- Closes the back of a drone's control box and carries the box, about 140 g with its contents, on the flat top of the cargo head behind it.
- Datum: the face toward the box; x right and y up from the box's middle, seen from the front; distances run backward.
- Box: 122 × 31 mm, corners R10, sealed by foam over its rim. M2.5 threads at x ±52.5, y ±11.3.
- Head's top: at y −18.5, with M3 threads at x ±17.5, 10.9 mm back. Screw heads 6.7 mm across lie at x ±22.3, 17.1 mm back, and must stay reachable.
- Cable: passes at x −4.5, y −3.5 in a grommet for a 12 mm hole and a 1.5 mm panel. A second grommet, 16 mm across, sits on the head at x −4.5, 11.4 mm back.
- Brackets stand beyond x ±26.7, 2.9 mm back.
- Rain and rotor vibration. 500 a year.

The foam needs a flat face to the very edge of the box, yet the lid must also turn a corner to stand on the head. In bent sheet, a 2.3 mm inside radius would start curving the face at y −13.8, inside the box's edge at −15.5. Sawn from 6061 angle and milled, the face stays flat.

The plate is 2.4 mm thick, 0.5 less than the brackets behind allow. Two feet of the same thickness run 15.4 mm back from the sealing face and take one M3 screw each. They leave 18 mm between them for the head's grommet and end at x ±26, short of the brackets. Their outer rear corners are cut away to free the head's screws.

Round the 12 mm cable hole an 18 mm counterbore thins the plate to the 1.5 mm that the grommet grips. Four 2.9 mm holes take the box's screws.

CAD program (build123d, mm):

```python
"""Box lid. Cut from angle, so that its inner face, z = 0, is flat under the whole gasket; z runs back, along the feet that stand on the head; y runs up from the box's middle, and x to the left seen from the front, so the brief's x changes sign here."""

import math
from build123d import *

CAP_TOP = 79
HARNESS_X = -4.5
HARNESS_Z = 94
GROMMET_HOLE, GROMMET_PANEL, GROMMET_SEAT = 12, 1.5, 18  # the cable's plug passes this hole
BOX_L = 122
BOX_H = 31
BOX_R = 10
BOX_Z = 97.5
BOX_BACK = -26
LID_T = 2.4
LID_Y = BOX_BACK - LID_T
LID_SCREWS = [(i * 52.5, j * 11.3) for i in (-1, 1) for j in (-1, 1)]
FOOT_X, FOOT_Y, FOOT_END, FOOT_CORNER = 17.5, -17.5, -13, (7.8, 6)  # the cut corner frees a screw of the head
FEET = [(HARNESS_X + side * GROMMET_SEAT / 2, side * 26) for side in (-1, 1)]  # from beside the head's grommet to just short of the brackets
FOOT_SCREWS = [(-FOOT_X, FOOT_Y), (FOOT_X, FOOT_Y)]
CLEAR = {2: 2.4, 2.5: 2.9, 3: 3.4}
HANGING = (Align.CENTER, Align.CENTER, Align.MAX)


def toward(point, way):
    """A place whose z axis points along way."""
    return Plane(point, z_dir=way).location


def outline(*corners):
    """A face through corners (x, y) or (x, y, radius)."""
    with BuildSketch() as shape:
        with BuildLine():
            FilletPolyline(*[c[:2] for c in corners], radius=[c[2] if len(c) > 2 else 0 for c in corners], close=True)
        make_face()
    face = shape.sketch.face()
    return face if face.normal_at().Z > 0 else -face


def bore(d, depth):
    """A flat-bottomed hole down from the current places."""
    Cylinder(d / 2, depth, align=HANGING, mode=Mode.SUBTRACT)


FOOT_Z = CAP_TOP - BOX_Z  # the feet's underside, from the box's middle
LID_GROMMET = (-HARNESS_X, HARNESS_Z - BOX_Z)
LID_FOOT_HOLES = [(-x, FOOT_Z, y - LID_Y) for x, y in FOOT_SCREWS]


def foot_plan(inner, outer):
    """A foot's outline on the plane of its underside, from the lid's inner face back to its toe."""
    (across, along), toe = FOOT_CORNER, FOOT_END - LID_Y
    return outline((-inner, 0), (-outer, 0), (-outer, toe - along, 1), (math.copysign(across, outer) - outer, toe, 1), (-inner, toe, 1))


with BuildPart() as lid:
    with BuildSketch():
        RectangleRounded(BOX_L, BOX_H, BOX_R)
        for inner, outer in FEET:
            with Locations((-(inner + outer) / 2, FOOT_Z / 2)):
                Rectangle(abs(outer - inner), -FOOT_Z)
    extrude(amount=LID_T)
    with BuildSketch(Plane.XZ.offset(-FOOT_Z)):
        for foot in FEET:
            add(foot_plan(*foot))
    extrude(amount=-LID_T)
    with Locations(*[toward(hole, (0, -1, 0)) for hole in LID_FOOT_HOLES]):
        bore(CLEAR[3], LID_T)
    with Locations(*LID_SCREWS):
        Hole(CLEAR[2.5] / 2)
    with Locations((*LID_GROMMET, LID_T)):
        CounterBoreHole(GROMMET_HOLE / 2, GROMMET_SEAT / 2, LID_T - GROMMET_PANEL)

result = lid.part
```
